Two of these keep an aluminium piston off the wall of its 12 mm anodised bore at up to 1.2 m/s, and press a soft sealing band back onto its seats in the bore's slot as they pass. Each lies in a groove 9.8 mm in diameter and 3.2 mm long, and has to get there over a land of 11 mm, without tools that could scratch the piston. The side load is small, since the piston floats on its driver; the bore is greased once for life, and 10,000 rings are needed a year.

Acetal slides well on greased, anodised aluminium and is springy enough to be fitted by hand, so the ring is moulded in it.

The outside is 11.9 mm, which leaves 0.1 mm in the bore, and the inside is 9.8 mm to suit the groove. At 3 mm long it has 0.2 mm of end play.

To pass the 11 mm land it is slit. The wall is 1.05 mm thick, and opening its middle radius from 5.4 to 6.0 mm strains the surface by 0.525 × (1/5.4 − 1/6.0), about 1%, so it springs back. The slit is 2 mm wide and is fitted on the side away from the band, where an unbroken surface is needed. All round edges have 0.3 mm chamfers, which lead the band onto the ring.

CAD program (build123d, mm):

```python
"""Wear ring. Slit, so that it bends open over the land, at about 1% of strain, and springs into its groove."""

from build123d import *

BORE = 12
RING_D, RING_L, RING_SLIT, RING_CHAMFER = BORE - 0.1, 3, 2, 0.3  # split wear rings
RING_SEAT_D = 9.8

with BuildPart() as ring:
    with BuildSketch(Plane.YZ):
        Circle(RING_D / 2)
        Circle(RING_SEAT_D / 2, mode=Mode.SUBTRACT)
    extrude(amount=RING_L / 2, both=True)
    chamfer(ring.edges().filter_by(GeomType.CIRCLE), RING_CHAMFER)
    Box(RING_L, RING_SLIT, RING_D, align=(Align.CENTER, Align.CENTER, Align.MAX), mode=Mode.SUBTRACT)

result = ring.part
```
